A two-wheeled toy robot needs a skeleton, clamped between its two shells, that carries wheels, motors, cell and main board. Datum: the floor under mid-axle; x sideways, y rearward, z up, in mm.
1. Shell rims meet it at z 20.6 and 22.2; outline 50 × 70.5, corners 4.5.
2. Wheels: bore 13.2, 3 long from x 19, axis at z 13; tyre 26 diameter, centred at x 22.7. A fixed hub seats at x 22.4, snaps through a 10.8 bore, hooks in 5.6 further in and has two 1.9 wide keys.
3. Motors: cans 15 × 10.5 with 5 mm bushes, axis y 13.9, z 13, fronts at x 15.2. A spring leaf holds them from below, screwed at y 9.9 and 17.9, z 5.2.
4. Cell 20 × 27 × 12, centred at y −9.4, closed in by a board at z 6.4.
5. Main board: underside at z 24.4.
6. The lower shell's well walls stand at x 16.9 to 18.4, beyond y ±7.4.
7. Loads: 70 N outward on a wheel, 100 N upward on a tyre.
8. Four case screws clamp the shells through it, at x ±7.35, y −28.5 and x ±8.2, y 28.5. The board under the cell is screwed at x ±13.3, y −11.6.
9. A front panel enters the deck with two 4 × 1.2 tenons at x ±14.7, y −31.8; it holds three infrared pairs at z 15.4, their flanges from y −30.4. A speaker, 13 × 2.8, stands upright at y 30.3 to 33.1, z 12.6.

One ABS moulding keeps axles and motors in line, which the gears need. A 1.6 mm deck fills the gap between the shells, and everything hangs from it or stands on it. A slide at each side forms the wheel arch, the stub axle and its bore.

Each stub hangs on a 1.5 mm tongue. A 70 N pull, 7.6 mm below the deck, would put 532/5.6 = 95 MPa into the bare tongue, about twice what ABS bears. So cheeks beside it reach about 1.5 mm behind the well's wall and lean on that. A haunch thickens the root, and gussets run to the cell's bay. The arch stands 1 mm off the tyre and catches it when a hand leans on the car. The corner stress before that remains to be tested.

Slotted plates, 1.3 mm thick, take the motors' bushes from below. The bay leaves the cell 0.5 mm all round for its tolerance. Two pegs and two screw bosses locate the main board.

The part in build123d (millimetres):

```python
"""Frame. The band seen between the shells is the rim of this deck, which carries arches, stub axles, motors, cell, sensors, speaker and boards."""

import math
from functools import cache
from build123d import *

SIDES = (1, -1)
DRAFT, RIB_DRAFT = 1.0, 0.5
LEAN = math.tan(math.radians(DRAFT))
GAP = 0.1  # between mouldings that nest
LEAD_IN = 0.3
WIDTH, LENGTH, HEIGHT, CORNER_R = 50, 70.5, 40, 4.5
BOTTOM = 2.2
TOP = BOTTOM + HEIGHT
BAND_Z, BAND = 20.6, 1.6
EDGE_R = 0.5  # blend on the band's upper edge and in the arches
SEAM = BAND_Z + BAND
UPPER_WALL = 1.5
LOWER_WALL, WELL_WALL, RIB = 1.8, 1.5, 1.2
LIP, LIP_H, LIP_FROM = 1.0, 1.4, 17  # locating lips of the frame
WELL_X = 18.4
PANEL_BACK = -33.15
PAIR_PITCH = 14.7
HOLE_PITCH = 4.6
HOLE_Z = 15.4
EMITTER_XS = [k * PAIR_PITCH - HOLE_PITCH / 2 for k in (-1, 0, 1)]
RECEIVER_XS = [x + HOLE_PITCH for x in EMITTER_XS]
SLEEVE_END = -30.4
AXLE_Z = 13
ARCH_IN, ARCH_OUT, TONGUE_R = 14, 15.3, 7.3
STUB_D, STUB_BORE, STUB_END, SHOULDER = 13, 10.8, 22.4, 0.5
NOTCH_W, NOTCH_DEPTH = 2.0, 1.2
HAUNCH = (1.8, 10.8, 1.9)
CHEEK_Y, CHEEK_W, CHEEK_END = 6.2, 2.8, 7  # two cheeks of each tongue reach behind the well's wall and bear a pull on the wheel
GUSSET_END = 17  # of the rear gusset, which passes over the hub's leg
MODULE = 0.3
WHEEL_TEETH = 80
PINION_TEETH = 12
PINION_SHIFT = 1 / 3
MOTOR_Y = MODULE * ((WHEEL_TEETH + PINION_TEETH) / 2 + PINION_SHIFT)
CAN_L = 10.5
CAN_X = 15.2
BUSH_D = 5
BLOCK_X = 10.2
BLOCK_L = 5.2
BLOCK_W = 3.2
PLATE_T, PLATE_W, PLATE_END = 1.3, 10.6, 9.4
POST_END, POST_PITCH, POST_D = 5.2, 8, 4
POSTS = [(0, MOTOR_Y + s * POST_PITCH / 2) for s in SIDES]
PILOT_D = 1.35
CLEAR_D = 2.0
BOSS_D = 3.8
SHORT_SCREW = 6
PILOT_DEPTH = 5.5
TIP_ROOM = 0.5
CASE_SCREWS = [(s * x, y) for x, y in ((7.35, -28.5), (8.2, 28.5)) for s in SIDES]
MAIN_SCREWS, MAIN_PEGS, PEG_D = [(19.6, -20), (-18.5, 29)], [(-19.6, -20), (19.6, 25)], 1.5
FLOOR_SCREWS = [(s * 13.3, -11.6) for s in SIDES]
PILLAR_D = 4.2
SPEAKER_Y, SPEAKER_Z, SPEAKER_D, SPEAKER_H = 33.1, 12.6, 13, 2.8  # upright in the tail
SPEAKER_WALL = (8.4, 10.4)  # its seat: width, lower end
FLOOR_BOARD_Z, THIN_BOARD = 5.6, 0.8
FLOOR_BOARD_TOP = FLOOR_BOARD_Z + THIN_BOARD
CELL_W, CELL_L, CELL_T, CELL_Y = 20, 27, 12, -9.4  # the length includes the protection board
CELL_ROOM = 0.5  # all round the cell, for the pouch's tolerance
BAY_W, BAY_L = CELL_W + 2 * CELL_ROOM, CELL_L + 2 * CELL_ROOM
CELL_Z = (FLOOR_BOARD_TOP + BAND_Z - CELL_T) / 2
RACK_END = HOLE_Z - 1.8  # lower end of the ribs behind the front sensors
TENON, TENON_Y = (4, 1.2), -31.8  # two on the panel, which enter the deck
MAIN_Z = 24.4
MAIN_T = 1.0
MAIN_TOP = MAIN_Z + MAIN_T
MAIN_BOSS_END = MAIN_TOP - SHORT_SCREW - TIP_ROOM
USB_W = 8.94
USB_H = 3.26
CHARGE_X, CHARGE_W = -13.4, 3.6  # the opening for the two charge lights
SWITCH_X = 16.2
LEVER = 2
LEVER_Z = 2.3
THROW = 2
REAR_OPENINGS = [  # x, width, sill, top, corner radius
    (0, USB_W + 0.6, MAIN_TOP - 0.2, MAIN_TOP + USB_H + 0.3, 1.8),
    (SWITCH_X, LEVER + THROW + 0.6, MAIN_TOP + LEVER_Z - LEVER / 2 - 0.3, MAIN_TOP + LEVER_Z + LEVER / 2 + 0.3, 0.5),
    (CHARGE_X, CHARGE_W, MAIN_TOP, MAIN_TOP + 1.4, 0.5)]
LEAD_PITCH = 2.54
LEAD_HOLE = 1.0
LEAD_Y = -28
SLOT_LEAD_Y = -26
WIRE_PITCH = 1
SOCKET_D = 2.9
CELL_SOCKET, FLOOR_SOCKET, SPEAKER_SOCKET = (-14.2, -19.8), (14.2, -19.8), (0, 23.5)  # under the main board; they reach through the deck


def plan(inset, z=0):
    """The body's outline, drawn in by inset."""
    with BuildSketch(Plane.XY.offset(z)) as sketch:
        RectangleRounded(WIDTH - 2 * inset, LENGTH - 2 * inset, CORNER_R - inset)
    return sketch.sketch


def discs(points, d, z=0):
    with BuildSketch(Plane.XY.offset(z)) as sketch:
        with Locations(*points):
            Circle(d / 2)
    return sketch.sketch


def patches(points, w, l, z=0, r=0):
    with BuildSketch(Plane.XY.offset(z)) as sketch:
        with Locations(*points):
            RectangleRounded(w, l, r) if r else Rectangle(w, l)
    return sketch.sketch


def paired(x, y):
    return [(x, y), (-x, y)]


def section(points, plane=Plane.XZ):
    with BuildSketch(plane) as sketch:
        with BuildLine():
            Polyline(*points, close=True)
        make_face()
    return sketch.sketch


def gate_shape(plane, at, r, run, slope=LEAN):
    """A round end of radius r about `at`, with sides that run up (or down) by `run` and open by slope."""
    u, v = at
    flare = r + abs(run) * slope
    with BuildSketch(plane) as sketch:
        with BuildLine():
            ThreePointArc((u - r, v), (u, v - math.copysign(r, run)), (u + r, v))
            Polyline((u + r, v), (u + flare, v + run), (u - flare, v + run), (u - r, v))
        make_face()
    return sketch.sketch


def pilots(points, z, depth, d=PILOT_D):
    """Cored holes for thread-forming screws, with a lead-in; a negative depth goes down."""
    r, way = d / 2, math.copysign(1, depth)
    with BuildPart() as pin:
        revolve(section([(0, 0), (r + LEAD_IN, 0), (r + 0.02, way * LEAD_IN), (r + 0.02 - abs(depth) * LEAN * 0.55, depth), (0, depth)]), Axis.Z)
    return [Pos(x, y, z) * pin.part for x, y in points]


AXLE = Axis((0, 0, AXLE_Z), (1, 0, 0))
AXLE_PLANE = Plane.XY.offset(AXLE_Z)


@cache
def arch_room():
    """The room under the left arch."""
    edge, back = WIDTH / 2 - 2 * LEAD_IN, ARCH_IN - 0.06
    with BuildPart() as room:
        with BuildSketch(AXLE_PLANE) as profile:
            Polygon((WELL_X, 0), (WIDTH, 0), (WIDTH, ARCH_IN + 1), (edge + 1, ARCH_IN + 0.5), (edge, ARCH_IN), (WELL_X, back), align=None)
            fillet(profile.vertices().group_by(Axis.X)[0].sort_by(Axis.Y)[-1], EDGE_R)
        revolve(axis=AXLE)
    return room.part


@cache
def stub_bore():
    r = STUB_BORE / 2
    with BuildPart() as bore:
        revolve(section([(CAN_X + 1, 0), (CAN_X + 1, r - 0.01), (STUB_END - 0.2, r + 0.05), (STUB_END, r + 0.25), (STUB_END, 0)], AXLE_PLANE), AXLE)
    return bore.part


def tongue_back():
    """The drafted inner face of the tongue that carries the stub axle; the hub's beads catch behind it."""
    return Plane((WELL_X - WELL_WALL, 0, BAND_Z), z_dir=(1, 0, LEAN * 0.55))


POST_ENDS = [(POSTS, POST_END), (FLOOR_SCREWS, FLOOR_BOARD_TOP)]


@cache
def post_cores():
    """The posts for retainer and floor board are hollow from above, down to their pilot holes"""
    with BuildPart() as cores:
        for points, end in POST_ENDS:
            extrude(discs(points, CLEAR_D - 0.2, end + PILOT_DEPTH), SEAM - end - PILOT_DEPTH, taper=-DRAFT)
    return cores.part


def front_leads():
    """Where the front sensors' leads come through deck and main board."""
    half = LEAD_PITCH / 2
    return [(x + s * half, LEAD_Y) for x in EMITTER_XS + RECEIVER_XS for s in SIDES] + paired(half, SLOT_LEAD_Y)


@cache
def lead_funnels():
    """They gather the leads and hold them under their holes in the main board"""
    with BuildPart() as funnels:
        for x, y in front_leads():
            top, mouth = LEAD_HOLE / 2, LEAD_HOLE
            funnel = [(y - mouth, BAND_Z), (y + mouth, BAND_Z), (y + top, SEAM), (y - top, SEAM)]
            extrude(section(funnel, Plane.YZ.offset(x)), LEAD_HOLE / 2, both=True)
    return funnels.part


@cache
def cell_bay():
    """Four walls round the cell, closed below by the floor board, with a notch for the cell's lead"""
    with BuildPart() as bay:
        extrude(patches([(0, CELL_Y)], BAY_W + 2 * RIB, BAY_L + 2 * RIB, BAND_Z, RIB + CELL_ROOM), FLOOR_BOARD_TOP - BAND_Z, taper=RIB_DRAFT)
        extrude(patches([(0, CELL_Y)], BAY_W, BAY_L, BAND_Z, CELL_ROOM), FLOOR_BOARD_TOP - BAND_Z, taper=-RIB_DRAFT, mode=Mode.SUBTRACT)
        notch = gate_shape(Plane.YZ.offset(-BAY_W / 2), (CELL_SOCKET[1], CELL_Z + 1.5), 2 * WIRE_PITCH, -CELL_Z)
        extrude(notch, 2 * RIB, both=True, mode=Mode.SUBTRACT)
    return bay.part


@cache
def sensor_rack():
    """A rib stands behind each front lamp, between its leads, and takes a push from outside; pointed ends lead the lamps in"""
    front, back, half = SLEEVE_END + 1 + GAP, CELL_Y - BAY_L / 2 - RIB + 2 * GAP, LIP / 2
    with BuildPart() as rib:
        extrude(patches([(0, (front + back) / 2)], LIP, back - front, BAND_Z), RACK_END - BAND_Z, taper=RIB_DRAFT)
        tip = rib.edges().group_by(Axis.Z)[0]
        chamfer([*tip.filter_by(Axis.Y), tip.sort_by(Axis.Y)[0]], half / 2)
    with BuildPart() as rack:
        with Locations(*[(x, 0) for x in EMITTER_XS + RECEIVER_XS]):
            add(rib.part)
        inner, outer = BAY_W / 2 - LIP, RECEIVER_XS[-1] + LIP
        extrude(patches(paired((inner + outer) / 2, back - half + GAP), outer - inner, LIP, BAND_Z), RACK_END + LIP - BAND_Z, taper=RIB_DRAFT)
    return rack.part


def main_pilots():
    return pilots(MAIN_SCREWS, MAIN_Z, MAIN_BOSS_END - MAIN_Z)


back, r = WELL_X - WELL_WALL, STUB_D / 2
with BuildPart() as arch:
    with BuildSketch(Plane.YZ.offset(back)):
        with Locations((0, AXLE_Z)):
            Circle(ARCH_OUT)
    extrude(amount=WIDTH / 2 - back)
    fillet(arch.edges().sort_by(Axis.X)[-1], LEAD_IN)
    split(bisect_by=Plane.XY.offset(SEAM - EDGE_R), keep=Keep.TOP)
    split(bisect_by=Plane((back, 0, SEAM - EDGE_R), z_dir=(1, 0, -LEAN)), keep=Keep.TOP)
    mirror(about=Plane.YZ)
with BuildPart() as webs:
    extrude(patches([(back, s * (CHEEK_Y + TONGUE_R + GAP) / 2) for s in SIDES], 2 * LIP, TONGUE_R - CHEEK_Y - GAP, BAND_Z), -BAND_Z + CHEEK_END, taper=RIB_DRAFT)
    extrude(gate_shape(Plane.YZ.offset(CAN_X), (0, AXLE_Z), TONGUE_R - GAP, BAND_Z - AXLE_Z, 0), WELL_X - CAN_X, dir=(1, 0, 0), mode=Mode.INTERSECT)
with BuildPart() as axle:
    extrude(gate_shape(Plane.YZ.offset(back), (0, AXLE_Z), TONGUE_R, BAND_Z - AXLE_Z), WELL_WALL, dir=(1, 0, 0))
    split(bisect_by=tongue_back(), keep=Keep.TOP)
    extrude(patches([(back + GAP - HAUNCH[0] / 2, 0)], *HAUNCH[:2], BAND_Z), -HAUNCH[2], taper=DRAFT)
    # Cheeks, joined to the tongue by webs, and gussets to the cell's bay
    inner, outer, wall = CAN_X + GAP / 2, back - GAP, BAY_W / 2 + RIB / 2
    extrude(patches([((inner + outer) / 2, s * (CHEEK_Y + CHEEK_W / 2)) for s in SIDES], outer - inner, CHEEK_W, BAND_Z), CHEEK_END - BAND_Z, taper=DRAFT)
    chamfer([e for e in axle.edges().filter_by(Axis.Y) if abs(e.center().Z - CHEEK_END) < 0.01 and e.center().X > (inner + outer) / 2], 2 * LEAD_IN)
    add(webs.part)
    extrude(patches([((wall + outer - GAP) / 2, -CHEEK_Y - GAP - RIB / 2)], outer - GAP - wall, RIB, BAND_Z), CHEEK_END + 1 - BAND_Z, taper=DRAFT)
    extrude(patches([((wall + back) / 2 + GAP, CELL_Y + (BAY_L + RIB) / 2 - 2 * GAP)], back - wall + 2 * GAP, RIB, BAND_Z), GUSSET_END - BAND_Z, taper=RIB_DRAFT)
    collar = WELL_X + SHOULDER
    revolve(section([(WELL_X, 0), (WELL_X, TONGUE_R - GAP), (collar, TONGUE_R - GAP), (collar, r + 0.01), (STUB_END - 0.2, r - 0.02), (STUB_END, r - 0.2), (STUB_END, 0)], AXLE_PLANE), AXLE)
    add(stub_bore(), mode=Mode.SUBTRACT)
    with Locations((STUB_END, 0, AXLE_Z)):
        Box(2 * NOTCH_DEPTH, NOTCH_W, 2 * STUB_D, mode=Mode.SUBTRACT)
    mirror(about=Plane.YZ)
with BuildPart() as plates:  # each motor lies with its two bushes in these slots
    xs = (CAN_X + GAP / 2 + PLATE_T / 2, CAN_X - CAN_L - GAP / 2 - PLATE_T / 2)
    extrude(patches([(s * x, MOTOR_Y) for s in SIDES for x in xs], PLATE_T, PLATE_W, BAND_Z), PLATE_END - BAND_Z, taper=RIB_DRAFT)
    extrude(gate_shape(Plane.YZ, (MOTOR_Y, AXLE_Z), BUSH_D / 2 + 0.02, -AXLE_Z / 2, 0.12), WIDTH / 2, both=True, mode=Mode.SUBTRACT)
with BuildPart() as lips:
    for wall, z, h in ((UPPER_WALL, SEAM, LIP_H), (LOWER_WALL, BAND_Z, -LIP_H)):
        extrude(plan(wall + GAP, z), h, taper=5)
        extrude(plan(wall + 2 * GAP + LIP, z), h, mode=Mode.SUBTRACT)
    Box(2 * WIDTH, 2 * LIP_FROM, 2 * TOP, mode=Mode.SUBTRACT)
    with Locations((0, -LENGTH / 2, BAND_Z)):
        Box(WIDTH, 2 * CORNER_R, 2 * LIP_H, align=(Align.CENTER, Align.CENTER, Align.MAX), mode=Mode.SUBTRACT)
with BuildPart() as peg:  # longer than the sensors' leads, so that it finds the board first
    seat, pin, top = PEG_D / 2 + 0.5, (PEG_D - GAP) / 2, MAIN_TOP + 2
    revolve(section([(0, SEAM), (seat + 0.05, SEAM), (seat, MAIN_Z), (pin, MAIN_Z), (pin - 0.03, top - 2 * LEAD_IN), (pin - LEAD_IN, top), (0, top)]), Axis.Z)
with BuildPart() as frame:
    extrude(plan(0, BAND_Z), BAND)
    fillet(frame.edges().group_by(Axis.Z)[-1], EDGE_R)
    add(arch.part)
    add([arch_room(), arch_room().mirror(Plane.YZ)], mode=Mode.SUBTRACT)
    add([axle.part, plates.part, lips.part, cell_bay(), sensor_rack()])
    # Stops for the panel's upper edge; posts, the front one tied to the cell's bay; the speaker's seat with two stops
    extrude(patches(paired(PAIR_PITCH / 2, PANEL_BACK + GAP + RIB / 2), 4.4, RIB, BAND_Z), -LIP_H, taper=5)
    extrude(patches([(0, CELL_Y + BAY_L / 2 + 2.2)], RIB, 3.2, BAND_Z), CHEEK_END - BAND_Z, taper=RIB_DRAFT)
    for points, end in POST_ENDS:
        extrude(discs(points, POST_D, BAND_Z), end - BAND_Z, taper=RIB_DRAFT)
        add(pilots(points, end, PILOT_DEPTH), mode=Mode.SUBTRACT)
    add(post_cores(), mode=Mode.SUBTRACT)
    seat = SPEAKER_Y - SPEAKER_H + (BAND_Z - SPEAKER_Z) * LEAN / 2
    extrude(patches([(0, seat - RIB / 2)], SPEAKER_WALL[0], RIB, BAND_Z), SPEAKER_WALL[1] - BAND_Z, taper=RIB_DRAFT)
    extrude(patches(paired(SPEAKER_D / 4, seat + 0.2), LIP, 2.4, BAND_Z), SPEAKER_Z + SPEAKER_D / 2 - 0.3 - BAND_Z, taper=DRAFT)
    # Seats and pegs of the main board, and tabs that close the rear openings from below
    extrude(discs(CASE_SCREWS, PILLAR_D, SEAM), MAIN_Z - SEAM, taper=DRAFT)
    extrude(discs(CASE_SCREWS, CLEAR_D, BAND_Z), MAIN_Z - BAND_Z, taper=-DRAFT, mode=Mode.SUBTRACT)
    extrude(discs(MAIN_SCREWS, BOSS_D, SEAM), MAIN_Z - SEAM, taper=DRAFT)
    extrude(discs(MAIN_SCREWS, BOSS_D, BAND_Z), MAIN_BOSS_END - BAND_Z, taper=DRAFT)
    add(main_pilots(), mode=Mode.SUBTRACT)
    with Locations(*MAIN_PEGS):
        add(peg.part)
    for x, w, sill, _, _ in REAR_OPENINGS:
        extrude(patches([(x, LENGTH / 2 - 0.85)], w, 1.7, SEAM - EDGE_R), sill - SEAM + EDGE_R, taper=DRAFT)
    # Ways for the terminal blocks, the sockets under the main board, the panel's tenons and the sensors' leads
    with BuildSketch(Plane.XY.offset(BAND_Z)):
        add(patches(paired(BLOCK_X, MOTOR_Y), BLOCK_L + 2 * GAP, BLOCK_W + 2 * GAP))
        for place, ways in ((CELL_SOCKET, 3), (FLOOR_SOCKET, 6)):
            add(patches([place], SOCKET_D + 0.8, ways + 2.8, r=0.5))
        add(patches([SPEAKER_SOCKET], 4.8, SOCKET_D + 0.8, r=0.5))
        add(patches(paired(PAIR_PITCH, TENON_Y), TENON[0] + GAP, TENON[1] + GAP))
    extrude(amount=BAND, mode=Mode.SUBTRACT)
    add(lead_funnels(), mode=Mode.SUBTRACT)

result = frame.part
```
